The left wing tip of our foam drone is hollow, and its bay is open underneath. Design what closes it.

Measure x from the aircraft's centre plane, y aft from its nose and z up from the wing's chord plane. The opening has its corners at x 818, y 347; x 854, y 349; x 873, y 370; x 873, y 511; and x 818, y 511. There is foam all round it that can be recessed to suit.

The outside must carry on the wing's lower surface, which we supply as a loft. Near x 814 that surface lies at z -6.5 at the front and -2 at the back. Near x 877 it has risen to about +3 and +6.

Air load is 383 Pa in a dive. The tip also brushes grass on landing. Weight out here slows the roll, so every gram counts. It is never opened again. 2,000 a year.

The surface curves upwards by some 8 to 10 mm towards the tip, so a flat sheet would have to be forced into place and would stand proud. A moulded foam shell takes the curve exactly and bonds well to the foam round it.

It is 3.3 mm thick all over, measured upright. That is enough to brush grass, and at 383 Pa the whole cover carries only about 4 N. The inner face repeats the outer one, so no weight is left in thick spots.

The outline laps the opening by 4 mm on every side, with corners at x 814 and 877 and y 343 and 515. This gives a continuous glue land. The front outer corner is cut off at a slant, as the opening is, to stay inside the tip's curve. There are no clips or screws, since it is glued for good.

The model, in FreeCAD:

```python
"""Tip cover left."""

import math
import FreeCAD as App
import Part
from FreeCAD import Vector

SKIN = 3.3
EDGE = 3
SWEEP_ROWS = [(790, 323, 553, 27, 7, 0), (810, 323.5, 553, 27, 7, 0.5), (830, 324, 552.5, 27, 7, 2), (848, 325, 552, 26, 7, 5),
              (862, 329, 551.5, 24, 6.5, 7), (873, 338, 551, 20, 6, 8), (882, 353, 550, 16, 5, 8)]
FLAT_AT, FLAT_RISE = (318, -7), 1.25  # the flat of the underside
UNDERSIDE = App.Placement(Vector(0, *FLAT_AT), App.Rotation(Vector(1, 0, 0), FLAT_RISE))
TIP_LINE = [(814, 343), (856, 345), (877, 369), (877, 515), (814, 515)]


def spread(s):
    """Half thickness of a NACA four-digit section of unit thickness, at the fraction s of its chord."""
    return 5 * (0.2969 * math.sqrt(s) - 0.126 * s - 0.3516 * s ** 2 + 0.2843 * s ** 3 - 0.1036 * s ** 4)


def foil_height(row, s, side):
    thick, camber, rise = row[3:]
    mean = camber * (1 - ((s - 0.4) / (0.4 if s < 0.4 else 0.6)) ** 2)
    return rise + mean + side * (thick * spread(s) + EDGE / 2 * s)


def foil(row):
    """The aerofoil of one row, with a blunt trailing edge."""
    x, lead, trail = row[:3]
    points = []
    for k in range(-8, 9):
        s = (k / 8) ** 2
        y = lead + s * (trail - lead)
        points.append(Vector(x, y, foil_height(row, s, 1 if k > 0 else -1)))
    curve = Part.BSplineCurve()
    curve.interpolate(Points=points, Parameters=[float(k) for k in range(len(points))])
    return Part.Wire([curve.toShape(), Part.makeLine(points[-1], points[0])])


def column(corners, low, high):
    """An outline drawn up between two heights."""
    points = [Vector(x, y, low) for x, y in corners]
    outline = Part.Face(Part.makePolygon(points + points[:1]))
    return outline.extrude(Vector(0, 0, high - low))


def wing_skin():
    skin = Part.makeLoft([foil(row) for row in SWEEP_ROWS], True, False, False, 8)
    above = Part.makeBox(200, 400, 100, Vector(740, -80, 0))
    return skin.common(above.transformed(UNDERSIDE.toMatrix()))


def make_tip_cover_left():
    skin = wing_skin()
    room = column(TIP_LINE, -15, SWEEP_ROWS[-1][5] + SKIN)
    return room.common(skin).cut(skin.translated(Vector(0, 0, SKIN)))


result = make_tip_cover_left()
Part.show(result)
```
